This cover closes the encoder at the back of a servo motor against water at IP67 and carries the encoder's cable receptacle. Measured from its joint face and the shaft's axis, it lies on a gasket on an 85 mm square platform with 5 mm corner radii, a 76 mm square opening and M3 threads on a 75 mm square, each in a boss of 4 mm radius that stands into the opening's corner; inside, a 64 mm round board with its plug and wires rises 21.5 mm, and the machine leaves 45 mm behind the joint. The receptacle faces sideways with its axis 13.2 mm behind the joint and 16.5 mm off centre, and has a 24 mm square flange, four M2.5 screws on an 18 mm square and a 12 mm body that passes inward; 20,000 covers are made a year.

A thin shell with a solid pad for the receptacle suits die casting in A380, with a side core for the pad's hole.

The receptacle sets the depth: its flange ends 13.2 + 12 = 25.2 mm behind the joint, and the cover is just that deep. With a 2.5 mm end wall, 22.7 mm is left inside for the 21.5 mm of board and wires. The round shell is 75 mm across with 2.5 mm walls, so the board has 2.6 mm of room all round after draft.

The joint flange is 85 mm square and 4 mm thick. A turned lip, 75 mm across and 2.5 high, drops into the platform's opening with nearly 0.5 mm to spare on each side and guides the cover on; the four M3 screws, with 0.2 mm to each side in their 3.4 mm holes, place it.

The pad is milled flat 43.5 mm from the axis, 1 mm proud of the joint flange, so the cutter runs clear. Its M2.5 threads are 6 mm deep and stay blind, so no water can follow the screws inside.

The part in build123d (millimetres):

```python
"""Encoder cover."""

import math
from functools import cache
from build123d import *

BRACKET_END = 124
SIGNAL_AT = 148
COVER_END = 160
STOCK = 0.5  # on faces that are machined
CORE_DRAFT = 2
ROOT_R = 0.8  # in inside corners
LEAD_IN = 0.5
SQUEEZED = 0.8  # a 1 mm gasket under its screws
THREADS = {2.5: (0.45, 2.05, 2.9), 3: (0.5, 2.5, 3.4), 4: (0.7, 3.3, 4.5), 5: (0.8, 4.2, 5.5),
           8: (1.25, 6.8, 9), 10: (1.5, 8.5, 11), 12: (1.75, 10.2, 13.5)}
PLATFORM = 85
PLATFORM_R = 5
PLATFORM_H = 10
PLATFORM_ROOM = 76
COVER_PITCH = PLATFORM - 2 * PLATFORM_R
COVER_AT = BRACKET_END + PLATFORM_H + SQUEEZED
COVER_L = COVER_END - COVER_AT
COVER_D = 75
COVER_FLANGE = 4
COVER_WALL = 2.5
COVER_LIP = 2.5
PAD_X = -16.5
PAD_W = 25
PAD_TOP = 43.5
PAD_AT = SIGNAL_AT - COVER_AT
PAD_HOLE = 14
SIGNAL_FLANGE = (24, 2.5, 18)


def square_of(pitch, x=0, y=0):
    return [(x + i * pitch / 2, y + j * pitch / 2) for i, j in ((1, 1), (-1, 1), (-1, -1), (1, -1))]


def outline(corners):
    """A face through corners (x, y) or (x, y, radius)."""
    with BuildSketch() as face:
        Polygon(*[c[:2] for c in corners], align=None)
        for x, y, radius in (c for c in corners if len(c) == 3):
            fillet(face.vertices().sort_by_distance((x, y, 0))[0], radius)
    return face.sketch


def half_section(corners):
    """What is revolved about z, through corners (diameter, z) or (diameter, z, radius)."""
    return Plane.XZ * outline([(c[0] / 2, *c[1:]) for c in corners])


def within(profile):
    """The half section between a turned outline and the axis."""
    return half_section([(0, profile[0][1]), *profile, (0, profile[-1][1])])


def beyond(profile, z):
    """The half section between a faced outline and the plane at z."""
    return half_section([(profile[0][0], z), *profile, (profile[-1][0], z)])


def drafted(diameter, depth, angle):
    """A diameter after so much depth of draft."""
    return diameter - 2 * depth * math.tan(math.radians(angle))


def drill_depth(size, thread):
    """To the drill's shoulder, three pitches under a blind thread."""
    return thread + 3 * THREADS[size][0]


def tapped_hole(size, thread):
    """A blind tapped hole that runs down from z = 0."""
    core, deep = THREADS[size][1], drill_depth(size, thread)
    point = core / 2 / math.tan(math.radians(70))
    with BuildPart() as hole:
        revolve(half_section([(0, 0), (size, 0), (size, -thread), (core, -thread), (core, -deep), (0, -deep - point)]), Axis.Z)
    return hole.part


def inside_corners(builder):
    """The sharp inside edges that the last feature has left."""
    last, beside, corners = set(builder.edges(Select.LAST)), {}, []
    for face in builder.faces():
        for edge in last.intersection(face.edges()):
            beside.setdefault(edge, []).append(face)
    for edge, faces in beside.items():
        one, other = faces[0].normal_at(edge @ 0.5), faces[-1].normal_at(edge @ 0.5)
        if one.get_angle(other) > 20 and faces[0].distance_to(edge @ 0.5 + (other - one * one.dot(other)).normalized() * 0.1) < 0.02:
            corners.append(edge)
    return sorted(corners, key=lambda edge: tuple(edge @ 0.5))


def facing_y(x, y, z):
    """The plane of a connector's seat."""
    return Plane((x, y, z), x_dir=(1, 0, 0), z_dir=(0, 1, 0))


BLIND = {"retainer": 8, "cover": 7, "power": 8, "earth": 7.5, "tie": 7.5, "signal": 6, "post": 6}  # thread lengths
COVER_SCREWS = square_of(COVER_PITCH)
SIGNAL_SCREWS = square_of(SIGNAL_FLANGE[2])
COVER_ROOM = COVER_D - 2 * COVER_WALL
COVER_LIP_D = PLATFORM_ROOM - 1
COVER_JOINT = [(COVER_ROOM - 2, -COVER_LIP), (COVER_LIP_D - 2 * LEAD_IN, -COVER_LIP), (COVER_LIP_D, LEAD_IN - COVER_LIP), (COVER_LIP_D, 0), (1.4 * PLATFORM, 0)]


def pad_core():
    """The side core that forms the hole under the encoder's receptacle."""
    with BuildPart() as core:
        with BuildSketch(facing_y(PAD_X, PAD_TOP + 2, PAD_AT)):
            Circle(PAD_HOLE / 2)
        extrude(amount=-22, taper=CORE_DRAFT)
    return core.part


@cache
def cover_casting():
    """As it leaves the die, which parts at the stock on the joint face."""
    face, mouth = -STOCK, -COVER_LIP - STOCK
    with BuildPart() as casting:
        with BuildSketch(Plane.XY.offset(face)):
            RectangleRounded(PLATFORM, PLATFORM, PLATFORM_R)
        extrude(amount=COVER_FLANGE - face, taper=CORE_DRAFT)
        revolve(within([(COVER_D, COVER_FLANGE), (drafted(COVER_D, COVER_L - COVER_FLANGE, 1.5), COVER_L, 3)]), Axis.Z)
        fillet(inside_corners(casting), ROOT_R)
        revolve(within([(COVER_LIP_D + 3 * STOCK, face), (COVER_LIP_D + 2 * STOCK, mouth)]), Axis.Z)
        fillet(inside_corners(casting), ROOT_R)
        with BuildSketch(Plane.XY.offset(face)):  # pad for the receptacle
            with Locations((PAD_X, PAD_TOP + 1)):
                Rectangle(PAD_W + 0.6, 30, align=(Align.CENTER, Align.MAX))
        extrude(amount=COVER_L - face, taper=1.2)
        fillet(inside_corners(casting), ROOT_R)
        revolve(within([(COVER_ROOM, mouth), (drafted(COVER_ROOM, COVER_L - COVER_WALL - mouth, CORE_DRAFT), COVER_L - COVER_WALL, 1.5)]), Axis.Z, mode=Mode.SUBTRACT)
        add(pad_core(), mode=Mode.SUBTRACT)
    return casting.part


with BuildPart() as cover:
    add(cover_casting())
    revolve(beyond(COVER_JOINT, -COVER_LIP - 1), Axis.Z, mode=Mode.SUBTRACT)
    split(bisect_by=facing_y(0, PAD_TOP, 0), keep=Keep.BOTTOM)
    with Locations(*COVER_SCREWS):
        Hole(THREADS[3][2] / 2)
    with Locations(facing_y(PAD_X, PAD_TOP, PAD_AT)), Locations(*SIGNAL_SCREWS):
        add(tapped_hole(2.5, BLIND["signal"]), mode=Mode.SUBTRACT)

result = cover.part
```
